In a hydraulic prosthetic knee this pin joins the damper's rod end to the rear lever of the knee head. 400 are needed a year.
- The lever is a fork with a 12.4 mm gap. Its reamed 8 mm bores run out to faces 29.8 mm apart.
- The rod end is 12 mm wide and has a lined 8 mm bush. It swings about 120 degrees on the pin under load.
- An M4 threaded hole enters the fork from above and meets the bore square to its axis, 10.5 mm left of the middle.
- The frame's cheeks, 34 mm apart, pass both ends of the pin.
- Load: 6.8 kN across the pin, from the rod.
- The pin must not creep sideways or turn in the fork. Damp air reaches it.

6.8 kN shared by two sections of 50 mm² is only 68 MPa of shear. Bending matters more: as a beam on the middles of its bores, the pin sees about 510 MPa. That and the bush's wear call for a hard surface, and the damp for stainless, so it is 420, turned, hardened and ground to 7.98 mm.

It is 29.8 mm long, flush with the fork's faces, which leaves 2.1 mm to the cheek on each side. For the M4 screw I turn a groove 4.15 mm wide down to 7 mm diameter, 10.5 mm from the middle. The screw's end drops into it: the groove's walls stop the pin from sliding, and the screw's pressure stops it from turning. The groove lies wholly inside the fork's bore, away from the middle, where the bending is highest. Chamfers of 0.4 mm lead the pin through the bush.

CAD program (CadQuery, mm):

```python
"""Upper pin."""

import cadquery as cq

LEAD = 0.4  # lead-in chamfer of bores and shaft ends
HEAD_W = 31.8
DISH_DEPTH = 1
PIN_D = 8

PIN_LOCK_Y, DISH_Y = 10.5, HEAD_W / 2 - DISH_DEPTH

LOCK_GROOVE_D = 7
LOCK_GROOVE_W = 4.15

lock_groove = (
    cq.Workplane("XY", origin=(0, 0, PIN_LOCK_Y - LOCK_GROOVE_W / 2))
    .circle(PIN_D)
    .circle(LOCK_GROOVE_D / 2)
    .extrude(LOCK_GROOVE_W)
)

pin = (
    cq.Workplane("XY")
    .circle((PIN_D - 0.02) / 2)
    .extrude(DISH_Y, both=True)
    .faces("<Z or >Z")
    .edges()
    .chamfer(LEAD)
    .cut(lock_groove)
)

result = pin
```
